Two kinds of small motor in a robot vacuum cleaner are to share one pinion. Both have a 2 mm shaft with a flat 0.6 mm from its axis. All sizes below run from the motor's face.

| | Wheel drive | Brush drive |
|---|---|---|
| Mating gear, PA6 | 48 teeth | 36 teeth |
| Centre distance | 15 mm | 12 mm |
| Gear's face | 3.0 to 6.0 | 2.4 to 5.1 |
| Free length on the shaft | 2.0 to 7.4 | 2.2 to 6.6 |

The gears have module 0.5, 20° and a profile shift of -0.3. A fixed boss closes the far end of each free length. Peak torque is 6 mN m at up to about 4,650 rpm, both ways on the wheels. The cases are closed and greased once. With two of each drive in a robot, we need 800,000 a year.

Both centre distances call for 12 teeth: 2 × 15/0.5 - 48, and 2 × 12/0.5 - 36. At 20°, 12 teeth are undercut unless they are shifted by about 0.30 module. The pinion's shift of +0.3 cures that and matches the gears' -0.3.

Acetal runs well against PA6, and injection moulding gives the teeth and the flatted bore in one shot, fed through an end face.

The width of 3.4 mm covers the wider gear with 0.2 to spare at each end. The peak tooth force is 6 mN m / 3 mm = 2 N, which is small for either face.

The bore is 1.98 mm, only a light push on the shaft, because a hard press could split the 1.5 mm of plastic under the teeth. The flat carries the torque, and the boss in the case stops the pinion from creeping off. A 0.3 mm chamfer helps it onto the shaft.

CAD program (CadQuery, mm):

```python
"""Motor pinion. z = 0 is its end toward the motor, 2.8 from the motor's face in the wheel drive and 2.4 in the brush drive."""

import math
import cadquery as cq


def polar(r, angle):
    return r * math.cos(math.radians(angle)), r * math.sin(math.radians(angle))


MODULE = 0.5
PINION, SHIFT, BACKLASH = 12, 0.3, 0.1
SHAFT = 2
SHAFT_FLAT = 0.6


def teeth(module, count, shift):
    """Involute spur teeth, 20 degrees; a tooth lies on +x."""
    involute = lambda a: math.tan(a) - a
    pitch, pressure = module * count / 2, math.radians(20)
    base, root, tip = pitch * math.cos(pressure), pitch + module * (shift - 1.25), pitch + module * (shift + 1)
    thick = module * (math.pi / 2 + 2 * shift * math.tan(pressure)) - BACKLASH / 2
    half = lambda r: math.degrees(thick / 2 / pitch + involute(pressure) - involute(math.acos(min(base / r, 1))))
    low, step = max(base, root), 360 / count
    mid = 0.6 * low + 0.4 * tip
    outline = cq.Workplane("XY").moveTo(*polar(root, -half(low)))
    for a in (step * k for k in range(count)):
        if low > root:
            outline = outline.lineTo(*polar(low, a - half(low)))
        outline = (
            outline.threePointArc(polar(mid, a - half(mid)), polar(tip, a - half(tip)))
            .threePointArc(polar(tip, a), polar(tip, a + half(tip)))
            .threePointArc(polar(mid, a + half(mid)), polar(low, a + half(low)))
        )
        if low > root:
            outline = outline.lineTo(*polar(root, a + half(low)))
        outline = outline.threePointArc(polar(root, a + step / 2), polar(root, a + step - half(low)))
    return outline.close()


def flatted(d, flat):
    """A round section with one flat."""
    y = math.sqrt((d / 2) ** 2 - flat**2)
    return cq.Workplane("XY").moveTo(flat, -y).lineTo(flat, y).threePointArc((-d / 2, 0), (flat, -y)).close()


def lead_in(d, size=0.3):
    """A chamfer at the mouth of a bore that opens downward at z = 0."""
    return (
        cq.Workplane("XZ")
        .polyline([(0, 0), (d / 2 + size, 0), (d / 2, size), (0, size)])
        .close()
        .revolve(360, (0, 0), (0, 1))
    )


PINION_W, PINION_GRIP = 3.4, 0.02  # a light push: the flat drives it, and a keeper in the case holds it on

result = (
    teeth(MODULE, PINION, SHIFT)
    .extrude(PINION_W)
    .cut(flatted(SHAFT - PINION_GRIP, SHAFT_FLAT).extrude(PINION_W))
    .cut(lead_in(SHAFT - PINION_GRIP))
)
```
